- Joins a corrugated hose to a flat steel casing at each end of a flexible 40 A trunking length.
- Lengths run from the casing's edge. Casings are 28.4 x 44.4 mm inside. Another part bears on this one 25 mm in, with 150 N.
- Casing holes, 4.1 mm: long casing, top 17 mm in, 2 behind the middle; underside 19 in, 8.5 ahead. Short casing, both 19 in, 8.5 ahead.
- Earth lug and washer, 10.2 mm across, 2 thick, riveted inside the casing's front: 17 in, 6 above the middle (short casing: below).
- Hose: 34.5 mm outside, ending 33 out. Its 36 mm seal lies 38 out; a 3.4 x 34.8 mm clip enters from behind, 44.25 out.
- A 2 mm thick rubber ring seals in the casing (IP55).
- Five 6 mm wires pass through.
- At most 45 mm deep and 80 out; 40,000 a year.

A round hose has to meet a flat casing, with a seal at each and a way through for five wires. I mould it in PA6 V0, which insulates and resists flame, in a tool parted along its axis, with a core from each end and slides above and below for the rivet holes.

The collar, 39 mm outside, has a window for the clip. A cone narrows its bore from about 36 to 35 mm, so the hose's seal is fully squeezed only near home.

The 28 x 44 mm spigot enters the casing until two ribs, 1 mm proud, stop it. Its 1.4 mm groove and 0.2 mm of play squeeze the 2 mm ring by 20 %.

Three rivet holes let one moulding fit both casings, turned over at the short one. The earth lug's bed is open behind its rivet, which clamps only metal. A 5.6 mm fork grips the earth wire. Two rivets share the 150 N: 75 / (4 x 2) = 9.4 MPa.

The model, in build123d:

```python
"""Adapter. x runs from the collar's mouth, so the casing's edge is at x = 53.

The front is -Y and the top +Z, as it lies in the long casing (FEMALE); MALE is the short casing's end.
"""

from math import radians, tan
from build123d import *

CASE_W = 30
CASE_H = 46
CASE_T = 0.8
PLAY = 0.2
CASE_BORE = CASE_W - 2 * CASE_T, CASE_H - 2 * CASE_T
PLUG_W, PLUG_H = (size - 2 * PLAY for size in CASE_BORE)
DRAFT, WALL = 0.5, 2
COLLAR_D, COLLAR_L, COLLAR_BORE, COLLAR_LEAD = 39, 23, 36.1, 0.6
SNUG_X, SNUG_BORE = 12.5, 35  # centres the conduit on both sides of its seal
FLANGE_X, FLANGE_L, ADAPTER_OUT, ADAPTER_L, RIB_W, EDGE_R = 22.5, 4, 53, 78, 3, 0.8
THROAT_W, GLAND_WALL = 22, 2.4
GLAND_X, GLAND_W, GLAND_DEEP = 57, 3, 1.4
BED_X, BED_W, LEDGE_W, LEDGE_T = 59.5, 10.5, 3.2, 1.1  # holds earth lug and washer under their hole, on bare steel
FORK_L = 6
FORK_H = 10
FORK_GAP = 5.6
PAD_W, PAD_HOLE = 8, 4.2  # pads fill the play under the rivets
EARTH_RIVET = 70, 6
MALE_TOP = (72, -8.5)
FEMALE_TOP = (70, 2)
ADAPTER_UNDER = MALE_TOP
LUG_T = 1.1
WASHER_D, WASHER_T = 10.2, 0.9
CONDUIT_D = 34.5
RING_PITCH = 2.5
RETAINER_X = 8.75
RETAINER_H = 34.8
RETAINER_RIB = 0.9
RETAINER_LEG = 4
RETAINER_T = RING_PITCH + RETAINER_RIB
SKIN = 1.5
GLAND = PLUG_W - 2 * GLAND_DEEP, PLUG_H - 2 * GLAND_DEEP
BED_FLOOR = CASE_W / 2 - CASE_T - LUG_T - WASHER_T - PLAY / 2
FROM_LEFT = (Align.MIN, Align.CENTER)


def drafted_section(w, h, r):
    """A rounded rectangle whose top and bottom fall away from the mould's parting."""
    low = h / 2 - w / 2 * tan(radians(DRAFT))
    with BuildSketch() as section:
        Polygon((w / 2, low), (0, h / 2), (-w / 2, low), (-w / 2, -low), (0, -h / 2), (w / 2, -low), align=None)
        fillet(section.vertices().filter_by(lambda v: abs(v.X) > 1), r)
    return section.sketch


def collar_room():
    with BuildPart() as room:
        with BuildSketch(Plane.YZ):
            Circle(COLLAR_BORE / 2)
        extrude(amount=SNUG_X - SKIN, taper=DRAFT)
        extrude(room.faces().sort_by(Axis.X)[-1], WALL, taper=18)  # lead-in for the seal
        with BuildSketch(Plane.YZ.offset(SNUG_X - SKIN)):
            Circle(SNUG_BORE / 2)
        extrude(amount=COLLAR_L - WALL - SNUG_X + SKIN, taper=DRAFT)
        with BuildSketch(Plane.YZ):
            Circle(COLLAR_BORE / 2 + COLLAR_LEAD)
        extrude(amount=WALL, taper=25)
        with BuildSketch(Plane.YZ):  # two square ledges for the retainer's barbs
            with Locations((1, 0)):
                Rectangle(RETAINER_LEG + PLAY - 1, COLLAR_BORE + PLAY, align=FROM_LEFT)
        extrude(amount=RETAINER_X + RETAINER_T / 2 + PLAY, taper=DRAFT)
        with BuildSketch(Plane.YZ.offset(COLLAR_L - WALL)):  # throat
            Circle(CONDUIT_D / 2)
            Rectangle(THROAT_W, COLLAR_D, mode=Mode.INTERSECT)
        extrude(amount=2 * WALL, taper=DRAFT)
    return room.part


def spigot_room():
    slope, start = tan(radians(DRAFT)), COLLAR_L + WALL
    end_wall = WALL - PLAY - (ADAPTER_L - FEMALE_TOP[0]) * slope  # with its pad, a full wall under each rivet
    grown = 2 * (ADAPTER_L - start) * slope
    with BuildPart() as room:
        for wall, wide_end, narrow_end in ((end_wall, ADAPTER_L, BED_X), (GLAND_WALL, BED_X, start)):
            with BuildSketch(Plane.YZ.offset(wide_end)):
                RectangleRounded(PLUG_W - 2 * wall, PLUG_H - 2 * wall, 1)
            extrude(amount=narrow_end - wide_end, taper=DRAFT)
        with BuildSketch(Plane.YZ.offset(start)):  # two ledges behind the earth washer
            with Locations(*[(-BED_FLOOR, EARTH_RIVET[1] + side * WASHER_D / 2) for side in (1, -1)]):
                Rectangle(2 * LEDGE_T + grown, LEDGE_W + grown)
        extrude(amount=ADAPTER_L - start, taper=DRAFT, mode=Mode.SUBTRACT)
        with BuildSketch(Plane.YZ.offset(start)):  # they rise to a fork
            with Locations(*[(FORK_H / 2 - BED_FLOOR, EARTH_RIVET[1] + side * (FORK_GAP + WALL) / 2) for side in (1, -1)]):
                RectangleRounded(FORK_H, WALL, 0.8)
        extrude(amount=FORK_L, taper=DRAFT, mode=Mode.SUBTRACT)
    return room.part


def lug_bed():
    """The lug's palm comes out through the window and lies down on its washer in the round end."""
    x, z = EARTH_RIVET
    with BuildPart() as bed:
        with BuildSketch(Plane.XZ.offset(BED_FLOOR)):
            with Locations((x, z)):
                Circle(BED_W / 2)
            with Locations((BED_X, z)):
                Rectangle(x - BED_X, BED_W, align=FROM_LEFT)
        extrude(amount=WALL)
        with BuildSketch(Plane.XZ.offset(BED_FLOOR)):
            with Locations((BED_X, z)):
                Rectangle(x - BED_X - BED_W / 2, BED_W, align=FROM_LEFT)
        extrude(amount=-WALL)
    return bed.part


def retainer_window():
    with BuildPart() as window:
        with BuildSketch(Plane.XZ):
            with Locations((RETAINER_X, 0)):
                Rectangle(RETAINER_T + PLAY / 2, RETAINER_H + PLAY / 2)
        extrude(amount=-COLLAR_D / 2 - 1, taper=-DRAFT)
    return window.part


def adapter_body():
    with BuildPart() as body:
        with BuildSketch(Plane.XZ):
            with Locations((FLANGE_X, 0)):
                Rectangle(FLANGE_L, CASE_H, align=FROM_LEFT)
        extrude(amount=CASE_W / 2, both=True, taper=DRAFT)
        fillet(body.edges().filter_by(Axis.X).filter_by(lambda e: abs(e.center().Y) > 1), 2)
        fillet(body.edges().filter_by(lambda e: abs(e.center().Y) > 1 and e.center().X > FLANGE_X + FLANGE_L - 1), EDGE_R)
        with BuildSketch(Plane.XZ) as collar:
            Rectangle(COLLAR_L, COLLAR_D / 2, align=Align.MIN)
            fillet(collar.vertices().sort_by_distance((0, 0, 0))[-1], 1.5)
        revolve(axis=Axis.X)
        with BuildSketch(Plane.YZ.offset(COLLAR_L)):
            add(drafted_section(PLUG_W, PLUG_H, 1.2))
        extrude(amount=ADAPTER_L - COLLAR_L)
        with BuildSketch(Plane.YZ.offset(ADAPTER_OUT)):  # ribs: the casing stops against them
            RectangleRounded(CASE_W, RIB_W, EDGE_R)
        extrude(amount=COLLAR_L + WALL - ADAPTER_OUT)
        for x, proud in ((MALE_TOP[0] - PAD_W / 2 - WALL, PLAY), (ADAPTER_L - WALL, PLAY), (ADAPTER_L, -PLAY)):  # ramped pads
            with BuildSketch(Plane.YZ.offset(x)):
                add(drafted_section(PLUG_W - 2 * WALL, PLUG_H + 2 * proud, 0.5))
        loft(ruled=True)
        with BuildSketch(Plane.YZ.offset(GLAND_X)):
            Rectangle(CASE_W, CASE_H)
            add(drafted_section(*GLAND, 0.5), mode=Mode.SUBTRACT)
        extrude(amount=GLAND_W / 2, both=True, mode=Mode.SUBTRACT)
    return body.part


with BuildPart() as adapter:
    add(adapter_body())
    for room in (collar_room(), spigot_room(), lug_bed(), retainer_window()):
        add(room, mode=Mode.SUBTRACT)
    for holes, side in (([FEMALE_TOP, ADAPTER_UNDER], 1), ([MALE_TOP], -1)):  # it lies upside down in the short casing
        with BuildSketch():
            with Locations(*holes):
                Circle(PAD_HOLE / 2)
        extrude(amount=side * CASE_H, mode=Mode.SUBTRACT)

result = adapter.part
```
